Each arm of a camera multicopter ends in a housing that holds one motor. 120 a year.

Datum: the motor's axis, at its mounting face.
- Motor: 57 mm across and 27 high, turning on its outside; four M3 threads in its base on a 25 mm circle. Its leads come out below.
- Arm: aluminium tube, 31.75 mm outside, rising outward at 4.5°. Its end is centred 26 mm inboard of the axis and 26.5 mm below the face. A notch in its end, 4.8 wide and 8 deep, sets its angle; it lies in the tube's left side, seen from the aircraft's middle.
- Thrust up to 40 N, torque 0.6 N m.
- Cooling air from the aircraft's body leaves through the arm and must get out here.
- Rain. Little weight and a smooth outside.

A sloping socket, a motor seat and a rounded skin in one light piece suit printing. PA12 is tough enough for hard landings, and 120 a year would not pay for a mould.

The shell is an oval of about 104 × 90 mm, some 3.5 mm thick. The motor sits in a 62 mm well, 15 deep, which leaves 2.5 mm round its turning bell. The floor under it is 4 mm thick. I leave the underside open: the M3 screws go in from there, and air and water get out. More holes in the floor pass the leads and drain the well.

The arm is glued in over about 42 mm, where a conical neck blends into the shell. A key in the socket fills the tube's notch, so the motor stands upright without a jig. At 40 N and a lever below 70 mm the joint sees less than 3 N m.

The part in build123d (millimetres):

```python
"""Motor pod. x points outward from the aircraft's middle and z up; the motor's axis stands at x = 525, and its mounting face lies at z = 126."""

import math
from build123d import *

CLEAR = {3: 3.4, 4: 4.5, 5: 5.5, 6: 6.6, 8: 9, 10: 11, 12: 13.5}
ROTOR_R = 525
SHELL_WALL = 2.5
ARM_Z = 76
BOOM_NOTCH = (4.763, 8)
BOOM_D = 31.75
BOOM_L = 285
BOOM_AT = (215, 0, ARM_Z + 1.15)
BOOM_RISE = 4.5
DUCT_D = 27
POD = [(62, 46, 39), (92, 52, 45), (122, 48, 42), (141, 39, 37)]  # level, half length, half width
MOTOR_SEAT_Z = 126
MOTOR_WELL = 62
OUTRUNNER_HOLES = 25
PLAY = 0.3
UP = (Align.CENTER, Align.CENTER, Align.MIN)
DOWN = (Align.CENTER, Align.CENTER, Align.MAX)
CUT = Mode.SUBTRACT


def circle_of(d, count, start=0):
    return [(d / 2 * math.cos(a), d / 2 * math.sin(a)) for a in (math.radians(start + 360 * k / count) for k in range(count))]


def lofted(faces):
    return Solid.make_loft([f.outer_wire() for f in faces])


ALONG_BOOM = Pos(BOOM_AT) * Rot(0, 90 - BOOM_RISE, 0)


def boom_key(align):
    """It stands on the floor of a socket, and fills the boom's notch."""
    with BuildPart() as key:
        with Locations((0, (DUCT_D + BOOM_D) / 4 + 0.5)):
            Box(BOOM_NOTCH[0] - PLAY, (BOOM_D - DUCT_D) / 2 + 0.5, BOOM_NOTCH[1] - 3, align=align)
    return key.part


def skin(inset, rows):
    return lofted([Plane((ROTOR_R, 0, z)) * Ellipse(a - inset, b - inset, mode=Mode.PRIVATE).face() for z, a, b in rows])
shell, room = skin(0, POD), skin(SHELL_WALL + 1, [(POD[0][0] - 1, *POD[0][1:]), *POD[1:3]])
key = boom_key(DOWN)
with BuildPart() as pod:
    add(shell)
    with Locations(ALONG_BOOM * Pos(0, 0, BOOM_L - 12)):  # its neck blends into the boom
        Cone(BOOM_D / 2 + 1.5, BOOM_D / 2 + 9, 30, align=DOWN)
    add(room, mode=CUT)
    with Locations(ALONG_BOOM * Pos(0, 0, BOOM_L)):  # socket for the boom
        with Locations((0, 0, SHELL_WALL)):
            Cylinder(BOOM_D / 2 + SHELL_WALL, 34, align=DOWN)
        Cylinder((BOOM_D + PLAY) / 2, BOOM_L, align=DOWN, mode=CUT)
        Cylinder(DUCT_D / 2, SHELL_WALL, align=UP, mode=CUT)
        add(key)
    with Locations(Pos(ROTOR_R, 0, POD[0][0] + 12) * Rot(0, -10, 0)):  # the underside rises outward
        Box(160, 120, 40, align=DOWN, mode=CUT)
    with Locations((ROTOR_R, 0, MOTOR_SEAT_Z)):
        Cylinder(MOTOR_WELL / 2, 30, align=UP, mode=CUT)
        for d, places in ((12, [(0, 0)]), (CLEAR[3], circle_of(OUTRUNNER_HOLES, 4)), (9, circle_of(48, 4, 45))):
            with Locations(*places):
                Cylinder(d / 2, 6, align=DOWN, mode=CUT)

result = pod.part
```
